The cold block in our osmometer runs at -15 °C in rooms of up to 30 °C. Its two narrow sides need insulation against heat and dew.

Seen from the front, the block is a T, 74 mm high. The head is 46 mm wide and 38 mm high, the stem below it 18 mm wide, and the inner corners between them have a 6 mm radius. The block is 20 mm deep from front to back.

Each side is to be filled by two equal pieces, one behind the other. The same piece must serve left and right. That makes four per instrument, or 3,200 a year.

A flange lies across the block's top face, so nothing may rise above it. Upright metal walls stand 50.5 mm to either side of the block's centreline. Front and back get separate sheets, cut later to suit your outline. The pieces carry no load. A tray below catches stray drips.

Dew forms wherever damp air reaches the metal, so the piece follows the T closely and fills the space beside the stem as well. The foam has closed cells, because open ones would soak up water and lose their insulation.

Each piece is an L, 74 mm high. It is 10 mm wide beside the block's head and 24 mm wide beside the stem, which gives one straight outer edge. The corner that enters the T is rounded to 6 mm like the block; a square one would hold the foam off the metal.

Through 10 mm of foam, the 20 x 38 mm side of the head takes in about 0.035 x 0.00076 x 45 / 0.01 = 0.12 W. That is small for a thermoelectric cooler.

The sheet is 10 mm thick, so two layers match the block's 20 mm depth. With no holes or steps, a piece can be turned round for the other side. One steel-rule die cuts all 3,200.

CAD program (CadQuery, mm):

```python
"""Side foam."""

import cadquery as cq

BLOCK_H = 74
BLOCK_HALF = 23
BLOCK_ARM = 38
BLOCK_STEM = 9
FOAM = 10

result = (
    cq.Workplane("XY")
    .polyline([
        (BLOCK_STEM, -BLOCK_H),
        (BLOCK_STEM, -BLOCK_ARM),
        (BLOCK_HALF, -BLOCK_ARM),
        (BLOCK_HALF, 0),
        (BLOCK_HALF + FOAM, 0),
        (BLOCK_HALF + FOAM, -BLOCK_H),
    ])
    .close()
    .extrude(FOAM)
    .edges("|Z")
    .edges(cq.selectors.NearestToPointSelector((BLOCK_STEM, -BLOCK_ARM, FOAM / 2)))
    .fillet(6)
)
```
